This axle joins the shin of a prosthetic knee to its head, and houses the battery. Positions are along the axis from the middle, right positive.

- Frame cheeks: from 24.6 to 32.5 mm on each side; bored 20.02 mm left and 18.02 mm right.
- The axle must be fixed to the right cheek alone, by an M18 × 0.75 nut, 2.8 mm thick, on its outer face.
- Two needle bearings for a 20 mm shaft run directly on it, with their needles centred at ±15.5 mm.
- Battery: 14.5 mm diameter, from −26 to +26 mm, inserted from the right. Its plug, within 4.4 mm of the axis, leaves on the left.
- A soft cap with a recess 23.1 mm wide and 3 mm deep grips the left end.
- Load: 5.3 kN on each bearing, as the knee swings through 130°.
- Inserted from the left; hand tools only.
- 8,000 a year.

Needles need a hard track, while the threaded end should stay tough. So the axle is turned from 16MnCr5, case-hardened where the needles run, and ground on journal and neck.

The journal is 20 mm and the bore 15 mm, which clears the battery. Each bearing acts about 13 mm from the middle of its cheek: 5.3 kN × 13 mm = 69 N m, on a section modulus of 537 mm³, gives 128 MPa.

At 24.6 mm the journal steps down to an 18 mm neck. The nut clamps the right cheek against this shoulder. A grinding wheel can't leave a sharp corner there: the wheel's radius would hold the cheek off. So the neck has an undercut at the shoulder, 1.1 mm wide and 0.3 mm deep, like the journal's beside the head; the 17.4 mm that remain see about 90 MPa. On the left the axle only slides in its bore, and the head stands 0.1 mm off the cheek, so tightening doesn't squeeze the frame together.

The head is 23.4 mm across, so the soft cap grips it, with six flats at 22 mm for a spanner. Inside it, the bore narrows to 13 mm at −26 mm; this lip stops the battery and lets the plug through.

The part in build123d (millimetres):

```python
"""Knee axle."""

from build123d import *

LEAD = 0.4  # lead-in chamfers
SEAT_Y = 32.5  # outer faces of the cheeks
CHEEK_BOSS_Y = 24.6
AXLE_D = 20
AXLE_END_D = 18
AXLE_BORE = 15
AXLE_LIP_D = 13
AXLE_HEAD_D, AXLE_HEAD, AXLE_HEAD_Y, AXLE_NUT, AXLE_FLATS = 23.4, 1.6, 32.6, 2.8, 22
AXLE_RELIEF_Y = 30.9
AXLE_RELIEF = 1.5
AXLE_UNDERCUT = 1.1  # room for the grinding wheel's edge, beside the head and at the shoulder
CELL_L = 52


def profile(*points):
    """A closed outline in the side plane: half a section to revolve, or a shape to extrude across."""
    with BuildSketch(Plane.XZ) as sketch:
        Polygon(*points, align=None)
    return sketch.sketch


def groove(r_top, r_root, z, width):
    return [(r_top, z), (r_root, z), (r_root, z + width), (r_top, z + width)]


# Its nut clamps the right cheek against its shoulder; in the left cheek it slides, and its head is for the spanner
r, neck, head, end = AXLE_D / 2, AXLE_END_D / 2, AXLE_HEAD_D / 2, SEAT_Y + AXLE_NUT
back, bore, lip = -AXLE_HEAD_Y - AXLE_HEAD, AXLE_BORE / 2, AXLE_LIP_D / 2
with BuildPart() as axle:
    revolve(profile((lip + LEAD, back), (head, back), (head, -AXLE_HEAD_Y), *groove(r, r - 0.3, -AXLE_HEAD_Y, AXLE_UNDERCUT)[1:], (r, CHEEK_BOSS_Y - 0.8), (r - 0.2, CHEEK_BOSS_Y),
                    *groove(neck, neck - 0.3, CHEEK_BOSS_Y, AXLE_UNDERCUT)[1:], *groove(neck, neck - 0.5, AXLE_RELIEF_Y, AXLE_RELIEF), (neck, end - 0.5), (neck - 0.5, end), (bore + 0.3, end), (bore, end - 0.3),
                    (bore, -CELL_L / 2), (lip, -CELL_L / 2), (lip, back + LEAD)), Axis.Z)
    with BuildSketch():
        RegularPolygon(AXLE_FLATS / 2, 6, major_radius=False)
    extrude(amount=2 * end, both=True, mode=Mode.INTERSECT)

result = axle.part
```
